- Joins a motor's hollow rotor to the column that carries and turns a robot's arm.
- Datum: the rotor's end face, 50 mm outside, with a 34 mm register and six M4 threads on a 41.5 mm circle.
- The column's foot rests 8 mm above the datum. It is 104 mm across, with a 60 mm register and six M4 clearance holes on a 95 mm circle.
- A 30 mm shaft turns separately through the middle.
- Air drawn down the column arrives inside the 60 mm register. It must leave sideways under the foot, more than 2.5 mm above the datum.
- A fixed sheet with a 106 mm opening surrounds the joint from 1 to 2.5 mm above the datum.
- Torque: 9 N m peak.
- Tilting: 0.5 kg at 636 mm is 3.1 N m; the arm, estimated at 3.5 kg within 300 mm, adds 10 N m.
- 300 a year, for clean air at 20 to 25 °C.

Two bolt circles have to meet in 8 mm of height, with an air path between them. I turn the flange from 7075, whose strength suits M4 threads in so thin a disc, at about a third of steel's weight.

A 3 mm spigot centres it in the rotor, and a 2 mm boss of 60 mm centres the column. The tilting moment of 13 N m puts at most 4 x 13 / (6 x 0.0415) = 210 N on a screw of the inner circle, and 9 N m of torque asks 72 N of grip at each.

The disc is 104 mm across, like the foot. That leaves 1 mm to the fixed sheet and 2.5 mm of metal outside the threads. The 31.5 mm bore clears the inner shaft by 0.75 mm.

Six radial slots, 10 mm wide and 4 mm deep, start inside the foot's register and run out at the rim. Together they give 240 mm² for the air. They lie midway between the screws, and their floors are 4 mm above the datum, clear of the sheet.

The model, in CadQuery:

```python
"""Drive flange."""

import cadquery as cq

CLEAR = {3: 3.4, 4: 4.5, 5: 5.5, 6: 6.6}
SLIP = 0.04
LEAD_IN = 0.4

ROTOR_BORE = 34
ROTOR_SCREWS, ROTOR_SPIGOT = (41.5, 6), 3  # screws: circle diameter, count
DRIVE_FLANGE_D = 104
DRIVE_FLANGE_T = 8
DRIVE_BOSS = (60, 2)
COLUMN_SCREWS = (95, 6)
AIR_SLOT_W, AIR_SLOT_DEPTH, AIR_SLOT_R = 10, 4, 24  # width, depth, and the radius on which the round inner ends are centred
AIR_SLOT_MID = (DRIVE_FLANGE_D + 1.5 * AIR_SLOT_W) / 2
SHAFT_D = 30


def bores(d, circle, z0, z1):
    """Upright bores, evenly spaced on a circle given as (diameter, count)."""
    return (
        cq.Workplane("XY", origin=(0, 0, z0))
        .polarArray(circle[0] / 2, 0, 360, circle[1])
        .circle(d / 2)
        .extrude(z1 - z0)
    )


top = DRIVE_FLANGE_T + DRIVE_BOSS[1]

boss = cq.Workplane("XY").circle((DRIVE_BOSS[0] - SLIP) / 2).extrude(top).faces(">Z").edges().chamfer(LEAD_IN)
spigot = (
    cq.Workplane("XY")
    .circle((ROTOR_BORE - SLIP) / 2)
    .extrude(-ROTOR_SPIGOT)
    .faces("<Z")
    .edges()
    .chamfer(LEAD_IN)
)
shaft_bore = (
    cq.Workplane("XY", origin=(0, 0, -ROTOR_SPIGOT))
    .circle((SHAFT_D + 1.5) / 2)
    .extrude(top + ROTOR_SPIGOT)
)
air_slots = (
    cq.Workplane("XY", origin=(0, 0, DRIVE_FLANGE_T - AIR_SLOT_DEPTH))
    .polarArray(AIR_SLOT_MID, 30, 360, 6)
    .slot2D(2 * (AIR_SLOT_MID - AIR_SLOT_R) + AIR_SLOT_W, AIR_SLOT_W)
    .extrude(top)
)

result = (
    cq.Workplane("XY")
    .circle(DRIVE_FLANGE_D / 2)
    .extrude(DRIVE_FLANGE_T)
    .union(boss)
    .union(spigot)
    .cut(shaft_bore)
    .cut(bores(CLEAR[4], ROTOR_SCREWS, 0, top))
    .cut(bores(4, COLUMN_SCREWS, 0, top))
    .cut(air_slots)
)
```
